The toothed bar of a hydraulic steering gear, which is also its piston rod. x starts at the toothed end, with the rack at its reference position.
- It slides from -71 to +77 mm through 24 mm seals and a bush.
- Tie rod joints seat on its ends, 580 mm apart; their M14 x 1.5 studs fill 18 mm of thread. Once fitted, the joints stop the rack 3 mm sooner each way.
- Pinion at x 121, axis 15.5 mm away, leaning 15°: 7 teeth, module 2, 20°, helix 15°, profile shift 0.9. A sprung yoke presses on the rack's back, toward the pinion.
- A piston 18 mm long, centred at x 401, is rolled on at both ends, over 3 mm each.
- Fixed in the housing: a bush from x 305 with a seal behind it, a far seal from x 488 to 495, and an end bush from x 496.5 to 511.5.
- Air must pass between the boots at the two ends.
- 8 kN push either way; 100,000 a year.

Seals run on this bar and teeth load it, so it is C45, induction hardened and ground to 24 mm, with soft ends for the threads.

The pinion's helix equals its lean, so the teeth run square across a flat. There are 29 gaps at 6.28 mm pitch. The flat ends at x 217 and reaches 294 at full travel, 11 mm short of the bush, so no tooth touches the seal.

Two grooves, 22.4 mm across and 3 mm wide, take the piston's ends. One flank alone would carry 8 kN at about 137 MPa.

A 4 mm bore passes air from end to end. At the toothed end a 3 mm vent opens behind the thread, at x 20. The same place at the far end, x 560, would travel to 489 and open inside the seal. That vent therefore sits at x 573, within the thread, and a groove leads the air past the joint's stud.

Alone, this vent fails near one lock: from -63 mm on it lies wholly in the end bush, so it passes no air over the last 5 mm before the joint stops the rack at -68. The far end face therefore has a notch 3 mm wide and 2 mm deep, from the groove to the outside. At -68 the notch lies from x 510 to 512 and the bush ends at 511.5, so it stays open until the joint meets its stop. The far seal is pushed on over notch and vent, so the edges of both are brushed round.

The model, in FreeCAD:

```python
"""Rack."""

import math
import FreeCAD as App
import Part
from FreeCAD import Vector

RACK_D, RACK_L = 24, 580
ROD_THREAD, ROD_PITCH, ROD_DEPTH, ROD_MOUTH = 14, 1.5, 18, 15  # M14 x 1.5 for the inner tie rod joints
AIR_BORE, VENT_D, VENT_XS, AIR_GROOVE = 4, 3, (ROD_DEPTH + 2, RACK_L - 7), 9  # air passes between the boots; the groove leads it past the far joint's stud
AIR_NOTCH = 2  # depth in the far end face; lets the air out where the end bush covers the far vent
MODULE, TEETH, PRESSURE, SHIFT = 2, 7, 20, 0.9  # cut without backlash, so that the yoke closes the mesh with the rack on the cylinder's axis
TILT, PINION_X, PINION_Y = 15, 121, 15.5  # the pinion's helix angle equals its tilt
PITCH = math.pi * MODULE
PITCH_R = MODULE * TEETH / 2 / math.cos(math.radians(TILT))
PITCH_LINE = PINION_Y - PITCH_R - SHIFT * MODULE
GAPS, FLAT, ADDENDUM = 29, (25, 217), 1.1 * MODULE
PISTON_X, PISTON_W, SKIRT_L, SWAGE_D, SWAGE_W = 401, 8, 5, 22.4, 3
SWAGES = [(side * (PISTON_W / 2 + SKIRT_L - SWAGE_W), side * (PISTON_W / 2 + SKIRT_L)) for side in (1, -1)]
POINT = math.tan(math.radians(31)) / 2  # depth of a 118 degree drill point for each mm of diameter

AXIS = Vector(1, 0, 0)

rack = Part.makeCylinder(RACK_D / 2, RACK_L, Vector(0, 0, 0), AXIS)
rack = rack.makeChamfer(1, [e for e in rack.Edges if isinstance(e.Curve, Part.Circle)])

# the flat and the tooth gaps, as one profile
flank, top = math.tan(math.radians(PRESSURE)), PITCH_LINE + ADDENDUM
root, mouth = PITCH / 4 - 1.25 * MODULE * flank, PITCH / 4 + ADDENDUM * flank
bottom = PITCH_LINE - 1.25 * MODULE
teeth = [(FLAT[0], top + RACK_D), (FLAT[0], top)]
for i in range(GAPS):
    x = PINION_X + (i - (GAPS - 1) / 2) * PITCH
    teeth += [(x - mouth, top), (x - root, bottom), (x + root, bottom), (x + mouth, top)]
teeth += [(FLAT[1], top), (FLAT[1], top + RACK_D)]
profile = Part.makePolygon([Vector(x, y, -RACK_D) for x, y in teeth + teeth[:1]])
rack = rack.cut(Part.Face(profile).extrude(Vector(0, 0, 2 * RACK_D)))

# swage grooves beside the piston
for start, end in SWAGES:
    base = Vector(PISTON_X + min(start, end), 0, 0)
    groove = Part.makeCylinder(RACK_D, SWAGE_W, base, AXIS).cut(
        Part.makeCylinder(SWAGE_D / 2, SWAGE_W, base, AXIS)
    )
    rack = rack.cut(groove)

# blind tapped holes with countersunk mouths, one in each end
core, drilled = ROD_THREAD - ROD_PITCH, ROD_DEPTH + 4
outline = [
    (0, 0),
    (0, ROD_MOUTH / 2),
    ((ROD_MOUTH - ROD_THREAD) / 2, ROD_THREAD / 2),
    (ROD_DEPTH, ROD_THREAD / 2),
    (ROD_DEPTH, core / 2),
    (drilled, core / 2),
    (drilled + core * POINT, 0),
]
profile = Part.makePolygon([Vector(x, y, 0) for x, y in outline + outline[:1]])
socket = Part.Face(profile).revolve(Vector(0, 0, 0), AXIS, 360)
rack = rack.cut(socket).cut(socket.mirror(Vector(RACK_L / 2, 0, 0), AXIS))

# air bore, its vents and the groove
rack = rack.cut(Part.makeCylinder(AIR_BORE / 2, RACK_L, Vector(0, 0, 0), AXIS))
rack = rack.cut(Part.makeCylinder(VENT_D / 2, RACK_D, Vector(VENT_XS[0], 0, 0), Vector(0, 0, -1)))
rack = rack.cut(Part.makeCylinder(VENT_D / 2, RACK_D, Vector(VENT_XS[1], 0, 0), Vector(0, 1, 0)))
rack = rack.cut(
    Part.makeBox(ROD_DEPTH + 1, AIR_GROOVE, VENT_D, Vector(RACK_L - ROD_DEPTH - 1, 0, -VENT_D / 2))
)

# notch in the far end face, from the groove to the outside; its edges and the vent's are brushed round for the seal
rack = rack.cut(Part.makeBox(AIR_NOTCH, RACK_D, VENT_D, Vector(RACK_L - AIR_NOTCH, 0, -VENT_D / 2)))

result = rack.removeSplitter()
Part.show(result)
```
